- Covers the loading opening of a bench centrifuge for two microplates. The user must see through it that the rotor has stopped, and it must stay open by itself.
- Datum: the hinge axis, level with the recess floor that the lid rests on. Distances run forward.
- Recess: 77 mm wide at 6 mm, 114 mm wide at 99 mm. The roof behind is 4 mm higher.
- Hinge: 3 mm pins, reached through 3.2 mm slots, −3.4 to 9.7 mm, 21.8 mm off centre.
- Underneath: a knob at 22.5 mm, 16.5 mm across and 18.5 mm high.
- Front: through a 14 x 3.2 mm slot at 110.2 to 113.4 mm, the lid pushes a bar down 5.8 mm, to 8 mm below the floor, against 8.4 N. A hook 6.6 mm wide, underside 5.5 mm down, then holds it.
- The front wall ends at 116 mm.
- 50 runs a day, damp cloth, 3,000 a year.

The lid must be clear and take a snap latch 50 times a day, so it is injection moulded in polycarbonate, which is transparent and tough. The dome is 2 mm thick and rises 22.5 mm, which clears the knob by over 1.5 mm.

Two arms reach down through the slots, bored 3.2 mm to turn freely on the pins. At 103 degrees the dome's upper rear edge lands on the roof. The lid's weight is then behind the hinge and keeps it open, though a knock can still shut it.

The tongue is 13 mm wide and reaches 8 mm down. At 111 mm from the hinge, the last 3 degrees give 111 × sin 3° = 5.8 mm of stroke. Its window is 8 mm wide, and the lower edge lies 6 mm down, so the hook has 0.5 mm of play to snap in.

A tab overhangs the front wall by 4 mm for a fingertip.

The model, in CadQuery:

```python
"""Lid, as it lies when shut.

The brief's datum, the hinge axis, is at x = 22.5, z = 166 here; forward is -x and up is +z.
The deck is the recess floor.
"""

import math
import cadquery as cq

SIDES = (1, -1)
DECK_Z = 166
LID_WALL, LID_TOP, LID_LIP, LID_LEAN, LID_SLOPE = 2, 188.5, 2.5, 8, 38
LID = (-90.5, (-76.5, 56.5), (-32, 49.3), (16, 38))  # front apex, front corner, point on the side, rear corner
CROWN = [(-3, LID_TOP), (-42, 183.5), (-78, 175.5), (-86, 172.5), (-92, 167.5)]  # two arcs down the middle
TAB_X, TAB_ROOT, TAB_TIP = -97.5, 23, 16
TONGUE_X, TONGUE_T, TONGUE_W, TONGUE_Z, CATCH_Z, WINDOW_H = -90.3, 1.8, 13, 158, 160, 4.5
HINGE_X, ARM_Y, ARM_T, ARM_R, NECK_R = 22.5, 21.8, 2.8, 9.3, 5
PIN_D = 3
PIN_HOLE = 3.2
LEAF_W = 8


def tan(degrees):
    return math.tan(math.radians(degrees))


def mirrored(points):
    return [*points, *[(x, -y) for x, y in reversed(points)]]


def arc(start, middle, end):
    return cq.Edge.makeThreePointArc(cq.Vector(*start), cq.Vector(*middle), cq.Vector(*end))


def cone(x, y, radius, slope):
    """An upright cone about (x, y) with the given radius at the deck, its side at slope to the deck."""
    return cq.Solid.makeCone(
        radius + 5 / tan(slope), radius - 25 / tan(slope), 30, cq.Vector(x, y, DECK_Z - 5), cq.Vector(0, 0, 1)
    )


def lid_form(inset):
    """The lid's dome: its outside (0), or the surface that lies so far inside it."""
    apex, corner, side, heel = LID
    front, flank = arc(corner, (apex, 0), (corner[0], -corner[1])), arc(corner, side, heel)
    middle = front.arcCenter().x
    top, back = LID_TOP + 1, heel[0] - inset

    # the crown falls evenly to the front rim
    crown = [(x + inset * k, z - inset * math.sqrt(1 - k * k)) for (x, z), k in zip(CROWN, (0, 0.2, 0.3, 0.5, 0.7))]
    cap = (
        cq.Workplane("XZ")
        .moveTo(*crown[0])
        .threePointArc(crown[1], crown[2])
        .threePointArc(crown[3], crown[4])
        .lineTo(crown[-1][0], DECK_Z - 5)
        .lineTo(middle, DECK_Z - 5)
        .lineTo(middle, crown[0][1])
        .close()
        .revolve(360, (middle, 0), (middle, 1))
        .rotate((middle, 0, 0), (middle, 0, 1), 180)  # seam behind the lid
    )

    # floor and leaning rear wall, then the front wall and the crown
    dome = (
        cq.Workplane("XZ", origin=(0, 70, 0))
        .polyline([(apex - 10, DECK_Z), (back, DECK_Z), (back - (top - DECK_Z) * tan(LID_LEAN), top), (apex - 10, top)])
        .close()
        .extrude(140)
        .intersect(cone(middle, 0, front.radius() - inset, 90 - LID_LEAN))
        .intersect(cap)
    )
    x, y, radius = flank.arcCenter().x, flank.arcCenter().y, flank.radius()
    foot = radius + LID_LIP / tan(LID_SLOPE) - inset / math.sin(math.radians(LID_SLOPE))
    for s in SIDES:
        dome = dome.intersect(cone(x, s * y, radius - inset, 90 - LID_LEAN))
        dome = dome.intersect(cone(x, s * y, foot, LID_SLOPE))  # side facets
    return dome


def arm_blade():
    """The drafted slab that an arm of the lid lies in."""
    return cq.Workplane("XY", origin=(0, 0, DECK_Z + 9)).rect(3 * HINGE_X, ARM_T).extrude(-20, taper=0.7)


rear = LID[3][0]

tab_points = mirrored([(LID[0] + 2.5, TAB_ROOT / 2), (TAB_X, TAB_TIP / 2)])
tab = (
    cq.Workplane("XY", origin=(0, 0, DECK_Z))
    .placeSketch(cq.Sketch().polygon([*tab_points, tab_points[0]]).vertices("<X").fillet(3))
    .extrude(LID_LIP, taper=2)
    .faces(">Z")
    .edges("not >X")
    .fillet(0.8)
)

# tongue, with the window that the hook enters
tongue = (
    cq.Workplane("XY", origin=(TONGUE_X + TONGUE_T / 2, 0, DECK_Z))
    .rect(TONGUE_T, TONGUE_W)
    .extrude(TONGUE_Z - DECK_Z, taper=0.6)
    .faces("<Z")
    .edges("|X")
    .chamfer(0.8)  # lead-in
    .cut(cq.Workplane("XY", origin=(TONGUE_X, 0, CATCH_Z)).box(6, LEAF_W, WINDOW_H, centered=(True, True, False)))
)

# goose neck, drawn about the hinge
notch = math.sqrt(NECK_R**2 - PIN_D**2)
arm = (
    cq.Workplane("XZ", origin=(HINGE_X, ARM_T / 2, DECK_Z))
    .moveTo(PIN_D, 0)
    .threePointArc((0, PIN_D), (-PIN_D, 0))
    .lineTo(-PIN_D, -notch)
    .threePointArc((-NECK_R * math.sqrt(3) / 2, -NECK_R / 2), (-NECK_R, 0))
    .lineTo(rear - 1 - HINGE_X, 0)
    .lineTo(rear - 2 - HINGE_X, 8)
    .lineTo(-ARM_R - 0.1, 8)
    .lineTo(-ARM_R, 0)
    .threePointArc((0, -ARM_R), (PIN_D, -math.sqrt(ARM_R**2 - PIN_D**2)))
    .close()
    .moveTo(0, 0)
    .circle(PIN_HOLE / 2)
    .extrude(ARM_T)
    .edges(cq.selectors.NearestToPointSelector((HINGE_X - PIN_D, 0, DECK_Z - notch)))
    .fillet(0.8)
    .intersect(arm_blade())
)

lid = tab.union(lid_form(0)).cut(lid_form(LID_WALL)).union(tongue)
for s in SIDES:
    lid = lid.union(arm.translate((0, s * ARM_Y, 0)))

result = lid
```
